Four push buttons on a robotic mower's deck must work in rain and under a hose jet. The deck is 3.5 mm thick with one opening of 14.5 x 62.5 mm, its corners rounded to 4.25 mm; a circuit board lies 8.5 mm below its underside, screwed up towards it on both sides of the opening, and carries four switches in the middle of the opening at a pitch of 15.5 mm, whose buttons end 5.3 mm above the board. The part fills the opening, passes each press to its own switch and keeps water off the board. 30,000 a year.

One piece of silicone can be keys, spring and seal together, so I press all four keys as a single mat. Silicone stays soft in cold and sun.

A frame stands on the board and carries a bead round the opening. The bead is 0.6 mm taller than its gap, so screwing the board down squeezes it against the deck. No glue is needed.

The keys fill the opening with 0.28 mm of play on each side at the deck's underside and, as they taper, 0.4 mm at its top. They are moulded to rise 0.7 mm above the deck, of which 0.3 mm is left for a finger to feel once the board is screwed down. Their skin is 1.3 mm thick, and three grooves, 0.4 mm deep, mark the keys and let each bend with less pull on the next. Under each key a 3.6 mm plunger reaches down towards its switch and ends 6 mm above the board, short of the button. If it were to end right on the button, with no gap, a plunger moulded a little long, or a frame that sinks as the bead is squeezed, would lean on the switch and could hold it down. The frame, about 3.5 mm wide and 7.6 mm high, gives more than the bead, about 1.1 mm wide and 1.5 mm high: of the 0.6 mm it takes some 0.6 x (7.6 / 3.5) / (7.6 / 3.5 + 1.5 / 1.1) = 0.37 mm, and the keys can sink as far; moulded to rise only 0.3 mm, they would end about flush with the deck. With the board screwed down, about 6 - 0.37 - 5.3 = 0.3 mm is left over the buttons, and the keys still stand 0.7 - 0.37 = 0.3 mm above the deck. The hollow is open towards the board, so the mat strips easily from its mould.

The part in CadQuery (millimetres):

```python
"""Key mat."""

import cadquery as cq

LID_WALL = 3.5
DECK_Z = 189
KEYS_X, KEYS_LENGTH, KEY_PITCH, KEY_COUNT = 140, 14, 15.5, 4
KEY_BEAD_SQUEEZE = 0.6
KEY_SINK, KEY_GAP = 0.4, 0.3  # how far the keys sink as the bead is squeezed, and the room then left over the switches
BOARD_THICK = 1.6
DISPLAY_Z = 175.4


def drafted(sketch, start, end, angle):
    """The sketch drawn from one height to another, narrowing by the draft."""
    plane = cq.Plane(origin=(KEYS_X, 0, start), xDir=(1, 0, 0), normal=(0, 0, end - start))
    return cq.Workplane(plane).placeSketch(sketch).extrude(abs(end - start), taper=angle)


def keys_outline(grow=0.0):
    return (
        cq.Sketch()
        .rect(KEYS_LENGTH + 2 * grow, KEY_COUNT * KEY_PITCH + 2 * grow)
        .vertices()
        .fillet(4 + grow)
    )


def make_key_mat():
    """Four keys on a frame, whose sealing bead the circuit board presses against the deck.
    Drawn in its place on the mower: z = 0 is the ground, the board's upper face lies at z = 177 and the deck's top at z = 189;
    the middle of the opening is at x = 140, y = 0."""
    board, deck, switch, top = DISPLAY_Z + BOARD_THICK, DECK_Z - LID_WALL, 5.3, DECK_Z + 0.3 + KEY_SINK
    bead = drafted(keys_outline(2.1), deck - 0.9, deck + KEY_BEAD_SQUEEZE, 3).cut(
        drafted(keys_outline(1), deck + KEY_BEAD_SQUEEZE, deck - 0.9, 3)
    )
    tip = board + switch + KEY_SINK + KEY_GAP
    posts = (
        cq.Workplane("XY", origin=(KEYS_X, 0, tip))
        .rarray(1, KEY_PITCH, 1, KEY_COUNT)
        .circle(3.6 / 2)
        .extrude(DECK_Z - tip, taper=-3)
    )
    grooves = (
        cq.Workplane("XY", origin=(KEYS_X, 0, top))
        .rarray(1, KEY_PITCH, 1, KEY_COUNT - 1)
        .rect(KEYS_LENGTH + 2, 0.8)
        .extrude(-0.4)
    )
    return (
        drafted(keys_outline(2.4), board, deck - 0.9, 0.5)
        .union(bead)
        .union(drafted(keys_outline(), deck - 0.9, top, 2))
        .cut(drafted(keys_outline(-1), board, top - 1.3, 2))
        .union(posts)
        .cut(grooves)
    )


result = make_key_mat()
```
